This member carries a router's table across the bed. It rests on two side beams whose inner faces are 2,340 mm apart and on a central beam 100 mm wide, all 205 mm above the floor; at each end 60 mm of bearing is available. A flat bar 4.5 mm thick is welded on top, 30 mm behind the member's middle, with its upper face at 259.5 mm. Twelve M6 table screws pass through the bar: eleven at 215 mm pitch about the centre line, and one at 1,146 mm to the right. A stone puts 5 kN on one span. Make 540 a year.

The levels leave 50 mm of height for a clear span of 1,120 mm, so width and wall have to provide the stiffness. A 120 x 50 mm tube with 6 mm walls in S235 sags about 0.6 mm under 5 kN spread over the span, at about 25 MPa.

The wall also holds the table screws. Together with the 4.5 mm bar it gives M6 threads 10.5 mm long; the bar alone would have only four turns. The twelve holes are therefore drilled and tapped through bar and tube together, on the welded bed, so the threads run on from one into the other.

The tube is sawn to 2,460 mm, which uses the 60 mm of bearing at both ends.

The part in CadQuery (millimetres):

```python
"""Cross member. The origin is the tube's centre, 230 above the floor; x runs to the right, y to the rear."""

import cadquery as cq

CROSS_W = 120
CROSS_H = 50
CROSS_L = 2460
CROSS_WALL = 6
CROSS_R = 9
SLOT_PITCH = 215
SLOT_X = [SLOT_PITCH * i for i in range(-5, 6)]
EDGE_FLANGE = (60, 82)
TABLE_SCREW_X = [*SLOT_X, SLOT_X[-1] + sum(EDGE_FLANGE) / 2]
TABLE_SCREW_OFFSET = 30  # behind each cross member's middle


def tube(width, height, length, wall, radius):
    """A hollow section along x, centred on the origin."""
    bore = (
        cq.Workplane("XY")
        .box(length, width - 2 * wall, height - 2 * wall)
        .edges("|X")
        .fillet(radius - wall)
    )
    return cq.Workplane("XY").box(length, width, height).edges("|X").fillet(radius).cut(bore)


result = (
    tube(CROSS_W, CROSS_H, CROSS_L, CROSS_WALL, CROSS_R)
    .faces(">Z")
    .workplane(origin=(0, 0, 0))
    .pushPoints([(x, TABLE_SCREW_OFFSET) for x in TABLE_SCREW_X])
    .hole(6, CROSS_WALL)
)
```
